- Closes the rear of a servo motor, carries its rear bearing and resolver, and forms its terminal box.
- Datum: joint face to the stator housing; z to the rear, y up, x across.
- Stator housing: bore 129 mm, 10 deep; M5 threads at x ±58.7, y ±40.7.
- Bearing 20 × 47 × 14, front face at z 18; it locates the shaft both ways and carries 260 N.
- Resolver, 36.83 across, from z 40; M3 clamp screws at x ±23.
- Board posts, M3, at x ±24, y ±18, z 50.
- Rear cover at z 97: spigot 105.9 by 6.5 long, M4 screws at x ±34, y ±46.
- Box lid, 57 × 84, on the plane y 71.5, centred on z 54; M4 screws 48 × 75 apart.
- Terminal carrier at y 66; M3 screws at x ±20, z 38 and 75.
- Earth lug, on bare metal: M4 screw at x 11.43, y 60, z 86.
- Three 3.2 mm leads and two thin ones run from the windings into the box. They pass the bearing wall with their contacts on, up to 4.8 mm across, in a silicone grommet with 2.5 mm walls.
- IP65, about 100 °C. 6,000 a year.

A bearing seat, a resolver seat and a box in one piece call for a casting. At 6,000 a year I die-cast it in A380, with a slide that forms the inside of the box from above. Two cores meet in a 4 mm wall that carries the hub.

The bearing enters from the front against a shoulder of 41 mm at z 32. A circlip groove of 49.5 mm just ahead of z 18 holds it the other way. The resolver's seat is bored to 36.86 mm from the rear.

The front spigot is 128.9 mm across and 8 mm long, with a groove for a 2 mm O-ring. The barrel is 110 mm across and bulges into four bosses, because the cover screws lie outside its circle.

A crescent slot, 13.7 mm wide at a radius of 40 mm, lets the leads through the wall. Two notches under the rear edge take a lever, since an O-ring holds the cover fast. Fits, joint faces and threads are machined and kept free of paint. The earth lug's boss stays as cast, but free of paint too.

CAD program (build123d, mm):

```python
"""Rear housing."""

import math
from functools import cache
from build123d import *

STOCK = 0.6  # left on cast faces that are machined
BLEND = 0.8  # inside corners of the castings
PITCH = {3: 0.5, 4: 0.7, 5: 0.8, 8: 1.25}
CLEARANCE = {3: 3.4, 4: 4.5, 5: 5.5}
MOUTH = 0.2  # countersink on a tapped hole
DRILL_POINT = 118
FLANGE = 140
RIB_T = 3
BODY_R, BODY_FLATS, PAD_W = 71, 139, 51
LUG_X, LUG_Y, LUG_R = 58.7, 40.7, 5.3  # round lugs, for the screws into the stator housing
RIDGE_X, RIDGE_Y, RIDGE_LEAN = 44, 62.5, 16  # angular ridges, which only follow the stator housing's outline
REGISTER_D = 129
SPIGOT_L = 8
SPIGOT_ID = 118
SPIGOT_PLAY = 0.1
GROOVE_W = 2.65
GROOVE_DEPTH = 1.6
GROOVE_AT = 2.5
REAR_L = 97
PLATE_T, CONE_D, CONE_END = 6.5, 132, 13
BARREL_R, BARREL_DRAFT = 55, 0.5
COVER_SCREW_X, COVER_SCREW_Y, EAR_R, COVER_THREAD = 34, 46, 4.4, 11
COVER_SEAT_D, COVER_SEAT_L = 106, 8
PRY_X, PRY_Y, PRY_W, PRY_DEPTH = 27, -50.7, 6, 1.5  # two notches underneath, to lever the cover off
WALL_AT, WALL_T = 27, 4  # bearing wall
HUB_AT, HUB_D, HUB_END, RESOLVER_HUB_D = 12, 58, 50, 46
REAR_BEARING, REAR_BEARING_AT = (20, 47, 14), 18  # 6204: bore, outside, width
REAR_SHOULDER_D, LEDGE_D, LEDGE_AT = 41, 33, 36
RESOLVER_D = 36.83
RESOLVER_AT = 40
RESOLVER_SEAT_D = 36.86
CLAMP_X = 23
POST_X, POST_Y, BOSS_R, SMALL_THREAD = 24, 18, 3.5, 8
CRESCENT_R, CRESCENT_W, CRESCENT_SPAN, CRESCENT_DRAFT = 40, 13.7, 50, 4  # way for the winding leads
BOX_W, BOX_L, BOX_CORNER = 56, 83, 3.5
BOX_WALL, BOX_FILL = 3.5, 7.7
CHEEK_T = 4
BOX_AT, BOX_TOP = 54, 71.5  # behind the rear housing's joint face, above the axis
LID_SCREW_X, LID_SCREW_Y, LID_THREAD = 24, 37.5, 12
FLOOR_WINDOW_W, FLOOR_WINDOW_Y = 32, (-26, 17)
CARRIER_Z = -5.5
CARRIER_SCREW_X, CARRIER_SCREW_Y = 20, (-21, 16)
POWER_PITCH = 7.62
EARTH_X, EARTH_Y, EARTH_Z, EARTH_THREAD = 1.5 * POWER_PITCH, -32, -11.5, 8
BORE_CLIP_GROOVE = (49.5, 1.85)


def rise(run, degrees):
    return run * math.tan(math.radians(degrees))


def corners(x, y):
    return [(x, y), (-x, y), (-x, -y), (x, -y)]


def half_section(outline):
    """The face that is revolved about z, from (diameter, z) corners."""
    with BuildSketch(Plane.XZ) as half:
        Polygon(*[(d / 2, z) for d, z in outline], align=None)
    return half.sketch


def bore_section(outline):
    """The same for a bore or a solid shaft: closed along the axis."""
    return half_section([(0, outline[0][1]), *outline, (0, outline[-1][1])])


def drill_depth(size, thread):
    return thread + 3 * PITCH[size]


@cache
def tapped_hole(size, thread):
    """A blind tapped hole from z = 0 down, with its countersink and the drill's point."""
    core, depth = round(size - PITCH[size], 1), drill_depth(size, thread)
    point = rise(core / 2, 90 - DRILL_POINT / 2)
    with BuildPart() as hole:
        revolve(half_section([(0, 0), (size + 2 * MOUTH, 0), (size, -MOUTH), (size, -thread), (core, -thread), (core, -depth), (0, -depth - point)]), Axis.Z)
    return hole.part


def spigot_outline(seat_d, length, way):
    """A spigot with a lead-in and an O-ring groove, from its free end to its shoulder at z = 0."""
    d, root = seat_d - SPIGOT_PLAY, seat_d - 2 * GROOVE_DEPTH
    near, far = way * GROOVE_AT, way * (GROOVE_AT + GROOVE_W)
    return [(d - 1, way * length), (d, way * (length - 0.5)), (d, far), (root, far), (root, near), (d, near), (d, 0)]


def outside_cut(outline, beyond, clear):
    """What turning takes off round an outline that runs from the free end to a shoulder face."""
    return half_section([(0, beyond), (0, outline[0][1]), *outline, (clear, outline[-1][1]), (clear, beyond)])


@cache
def body_outline():
    """The stator housing's outline, which the plate repeats: a circle with four pads, four round lugs and four ridges."""
    foot = RIDGE_X + rise(RIDGE_Y - LUG_Y, RIDGE_LEAN)
    with BuildSketch() as outline:
        Circle(BODY_R)
        Rectangle(BODY_FLATS, BODY_FLATS, mode=Mode.INTERSECT)
        Rectangle(BODY_FLATS, PAD_W)
        Rectangle(PAD_W, BODY_FLATS)
        Polygon((RIDGE_X, RIDGE_Y), (-RIDGE_X, RIDGE_Y), (-foot, LUG_Y), (-foot, -LUG_Y), (-RIDGE_X, -RIDGE_Y), (RIDGE_X, -RIDGE_Y), (foot, -LUG_Y), (foot, LUG_Y), align=None)
        with Locations(*corners(LUG_X, LUG_Y)):
            Circle(LUG_R)
        sharp = [(v.X, v.Y) for v in outline.vertices()]
        roots = [p for p in sharp if abs(math.hypot(*p) - BODY_R) < 0.01]
        pad_roots = [p for p in roots if min(map(abs, p)) < PAD_W / 2 + 0.01]
        tips = [p for p in sharp if math.hypot(*p) > BODY_R + 2 and max(map(abs, p)) in (BODY_FLATS / 2, RIDGE_Y)]
        for spots, radius in ((tips, 1), (pad_roots, 2), ([p for p in roots if p not in pad_roots], 3)):
            fillet([v for v in outline.vertices() if any(math.dist((v.X, v.Y), p) < 0.01 for p in spots)], radius)
    return outline.sketch


def rib(inner, outer, height, draft=2):
    """A radial rib along x that stands on z = 0."""
    with BuildPart() as web:
        with BuildSketch(), Locations(((inner + outer) / 2, 0)):
            Rectangle(outer - inner, RIB_T)
        extrude(amount=height, taper=draft)
    return web.part


BOX_PLANE = Plane((0, BOX_TOP, BOX_AT), x_dir=(1, 0, 0), z_dir=(0, 1, 0))
LID_SCREWS = corners(LID_SCREW_X, LID_SCREW_Y)
CARRIER_SCREWS = [(side * CARRIER_SCREW_X, y) for y in CARRIER_SCREW_Y for side in (1, -1)]
CLAMP_SCREWS = [(side * CLAMP_X, 0) for side in (1, -1)]
REAR_SHOULDER_AT = REAR_BEARING_AT + REAR_BEARING[2]
REAR_SPIGOT = spigot_outline(REGISTER_D, SPIGOT_L, -1)
BEARING_SEAT = [
    (REAR_BEARING[1] + 1.6, HUB_AT), (REAR_BEARING[1], HUB_AT + 0.8), (REAR_BEARING[1], REAR_SHOULDER_AT),
    (REAR_SHOULDER_D, REAR_SHOULDER_AT), (REAR_SHOULDER_D, LEDGE_AT), (LEDGE_D, LEDGE_AT), (LEDGE_D, RESOLVER_AT),
]
RESOLVER_SEAT = [(RESOLVER_SEAT_D, RESOLVER_AT), (RESOLVER_SEAT_D, HUB_END - 0.5), (RESOLVER_SEAT_D + 1, HUB_END)]
COVER_SEAT = [(COVER_SEAT_D + 1, REAR_L), (COVER_SEAT_D, REAR_L - 1.4), (COVER_SEAT_D, REAR_L - COVER_SEAT_L), (COVER_SEAT_D - 2, REAR_L - COVER_SEAT_L - 1)]
FRONT_ROOM = [
    (SPIGOT_ID + 0.2, -SPIGOT_L - STOCK), (SPIGOT_ID - 1, PLATE_T - 0.5), (COVER_SEAT_D + 0.6, CONE_END - 2.5), (COVER_SEAT_D - 0.2, WALL_AT - 0.4), (COVER_SEAT_D - 1, WALL_AT),
]
REAR_ROOM = [(COVER_SEAT_D - 2.6, WALL_AT + WALL_T), (COVER_SEAT_D - 1.8, WALL_AT + WALL_T + 0.4), (COVER_SEAT_D - 0.5, REAR_L + STOCK)]


def barrel_outline(grow=0):
    """The round rear housing with its four screw bosses."""
    with BuildSketch() as outline:
        Circle(BARREL_R + grow)
        RectangleRounded(2 * (COVER_SCREW_X + EAR_R + grow), 2 * (COVER_SCREW_Y + EAR_R + grow), EAR_R + grow)
        fillet([v for v in outline.vertices() if abs(math.hypot(v.X, v.Y) - BARREL_R - grow) < 0.01], 3 - grow)
    return outline.sketch


def crescent(grow=0):
    with BuildSketch() as outline:
        SlotArc(CenterArc((0, 0), CRESCENT_R, 90 - CRESCENT_SPAN / 2, CRESCENT_SPAN, mode=Mode.PRIVATE), CRESCENT_W + 2 * grow)
    return outline.sketch


def box_opening(inset=0):
    """The inside of the terminal box; its corners are filled for the lid screws."""
    with BuildSketch() as opening:
        Rectangle(BOX_W - 2 * (BOX_WALL + inset), BOX_L - 2 * (BOX_WALL + inset))
        chamfer(opening.vertices(), BOX_FILL)
        fillet(opening.vertices(), 3)
    return opening.sketch


@cache
def box_room():
    """What the slide forms in the terminal box: its inside, down to the barrel, and the window in its floor."""
    depth = BOX_TOP - COVER_SCREW_Y
    with BuildPart() as room:
        loft([BOX_PLANE.offset(STOCK) * box_opening(), BOX_PLANE.offset(-depth) * box_opening(rise(depth, 1.5))])
        revolve(bore_section([(2 * BARREL_R + 1, 0), (2 * BARREL_R, REAR_L)]), Axis.Z, mode=Mode.SUBTRACT)
        with BuildSketch(BOX_PLANE.offset(CARRIER_Z)), Locations(*[(x + math.copysign(BOSS_R, x), y) for x, y in CARRIER_SCREWS]):
            SlotOverall(4 * BOSS_R, 2 * BOSS_R)
        extrude(amount=-depth, taper=-1.5, mode=Mode.SUBTRACT)
        with BuildSketch(BOX_PLANE.offset(EARTH_Z)), Locations((EARTH_X, EARTH_Y - BOSS_R - 1)):
            SlotOverall(4 * (BOSS_R + 1), 2 * (BOSS_R + 1), rotation=90)
        extrude(amount=-depth, taper=-2, mode=Mode.SUBTRACT)
        with BuildSketch(BOX_PLANE.offset(-depth / 2)), Locations((0, sum(FLOOR_WINDOW_Y) / 2)):
            RectangleRounded(FLOOR_WINDOW_W, FLOOR_WINDOW_Y[1] - FLOOR_WINDOW_Y[0], 4)
        extrude(amount=-depth / 2, taper=3)
    return room.part


@cache
def rear_housing_casting():
    end, back, depth = REAR_L + STOCK, WALL_AT + WALL_T, BOX_TOP - COVER_SCREW_Y
    with BuildPart() as casting:
        # plate, cone and barrel
        loft([Plane.XY.offset(-STOCK) * body_outline(), Plane.XY.offset(PLATE_T) * scale(body_outline(), 0.996, about=(0, 0, 0), mode=Mode.PRIVATE)])
        revolve(bore_section([(REGISTER_D + 0.8, -SPIGOT_L - STOCK), (REGISTER_D + 1.4, 0)]), Axis.Z)
        revolve(bore_section([(CONE_D, PLATE_T), (2 * BARREL_R, CONE_END + 0.5)]), Axis.Z)
        loft([Plane.XY.offset(PLATE_T) * barrel_outline(rise(REAR_L - PLATE_T, BARREL_DRAFT)), Plane.XY.offset(end) * barrel_outline()])
        # terminal box, and the two cheeks by which the top pad runs on to it
        with BuildSketch(BOX_PLANE.offset(STOCK)):
            RectangleRounded(BOX_W, BOX_L, BOX_CORNER)
        extrude(amount=-depth, taper=-0.8)
        fillet(casting.edges(Select.NEW).filter_by(lambda e: e.center().Z > CONE_END + 0.3), BLEND)
        with BuildSketch(BOX_PLANE.offset(BODY_FLATS / 2 - 0.5 - BOX_TOP)), Locations((0, BOX_AT - PLATE_T - 2)), GridLocations(PAD_W - 1 - CHEEK_T, 0, 2, 1):
            Rectangle(CHEEK_T, 10)
        extrude(amount=-22, taper=-1)
        # the rooms on both sides of the bearing wall
        revolve(bore_section(FRONT_ROOM), Axis.Z, mode=Mode.SUBTRACT)
        revolve(bore_section(REAR_ROOM), Axis.Z, mode=Mode.SUBTRACT)
        add(box_room(), mode=Mode.SUBTRACT)
        # hub, with bosses for the resolver clamps and the board's posts
        revolve(bore_section([
            (HUB_D - 1, HUB_AT - STOCK), (HUB_D, WALL_AT - 1.5), (HUB_D + 3, WALL_AT), (HUB_D, back), (HUB_D - 3, back + 3), (RESOLVER_HUB_D + 1, RESOLVER_AT), (RESOLVER_HUB_D, HUB_END)]), Axis.Z)
        with BuildSketch(Plane.XY.offset(HUB_END)), Locations(*CLAMP_SCREWS, *corners(POST_X, POST_Y)):
            Circle(BOSS_R)
        extrude(amount=back - HUB_END, taper=-1.5)
        with Locations(*[Location((0, 0, back), math.degrees(math.atan2(y, x))) for x, y in corners(POST_X, POST_Y)]):
            add(rib(RESOLVER_HUB_D / 2 - 2, COVER_SEAT_D / 2 + 1, 12))
        revolve(bore_section([
            (REAR_BEARING[1] - 0.5, HUB_AT - STOCK), (REAR_BEARING[1] - 1.8, REAR_SHOULDER_AT - STOCK), (REAR_SHOULDER_D - 0.8, REAR_SHOULDER_AT - STOCK),
            (REAR_SHOULDER_D - 1.2, LEDGE_AT - STOCK), (LEDGE_D - 0.8, LEDGE_AT - STOCK), (LEDGE_D - 1.3, RESOLVER_AT + STOCK),
            (RESOLVER_D - 1.4, RESOLVER_AT + STOCK), (RESOLVER_D - 0.5, HUB_END)]), Axis.Z, mode=Mode.SUBTRACT)
        # crescent for the winding leads
        extrude(Plane.XY.offset(WALL_AT) * crescent(), WALL_T + 2, taper=CRESCENT_DRAFT, mode=Mode.SUBTRACT)
        with BuildSketch(Plane.XY.offset(-STOCK)), Locations(*corners(LUG_X, LUG_Y)):
            Circle(CLEARANCE[5] / 2)
        extrude(amount=PLATE_T + STOCK, taper=-2, mode=Mode.SUBTRACT)
    return casting.part


groove_d, groove_w = BORE_CLIP_GROOVE
with BuildPart() as housing:
    add(rear_housing_casting())
    revolve(outside_cut(REAR_SPIGOT, -SPIGOT_L - 2, 1.5 * FLANGE), Axis.Z, mode=Mode.SUBTRACT)
    revolve(bore_section([(HUB_D + 4, HUB_AT - 2), (HUB_D + 4, HUB_AT), *BEARING_SEAT, *RESOLVER_SEAT]), Axis.Z, mode=Mode.SUBTRACT)
    revolve(bore_section([(groove_d, REAR_BEARING_AT - groove_w), (groove_d, REAR_BEARING_AT)]), Axis.Z, mode=Mode.SUBTRACT)
    revolve(bore_section([(FLANGE, REAR_L + 2), (FLANGE, REAR_L), *COVER_SEAT]), Axis.Z, mode=Mode.SUBTRACT)
    with BuildSketch(BOX_PLANE):
        Rectangle(BOX_W + 4, BOX_L + 4)
    extrude(amount=2, mode=Mode.SUBTRACT)
    with BuildSketch(Plane.XY.offset(REAR_L)), Locations((0, PRY_Y - PRY_W / 2)), GridLocations(2 * PRY_X, 0, 2, 1):
        SlotOverall(2 * PRY_W, PRY_W, rotation=90)
    extrude(amount=-PRY_DEPTH, mode=Mode.SUBTRACT)
    with Locations((0, 0, REAR_L)), Locations(*corners(COVER_SCREW_X, COVER_SCREW_Y)):
        add(tapped_hole(4, COVER_THREAD), mode=Mode.SUBTRACT)
    with Locations((0, 0, HUB_END)), Locations(*CLAMP_SCREWS, *corners(POST_X, POST_Y)):
        add(tapped_hole(3, SMALL_THREAD), mode=Mode.SUBTRACT)
    with Locations(BOX_PLANE):
        with Locations(*LID_SCREWS):
            add(tapped_hole(4, LID_THREAD), mode=Mode.SUBTRACT)
        with Locations(*[(x, y, CARRIER_Z) for x, y in CARRIER_SCREWS]):
            add(tapped_hole(3, SMALL_THREAD), mode=Mode.SUBTRACT)
        with Locations((EARTH_X, EARTH_Y, EARTH_Z)):
            add(tapped_hole(4, EARTH_THREAD), mode=Mode.SUBTRACT)

result = housing.part
```
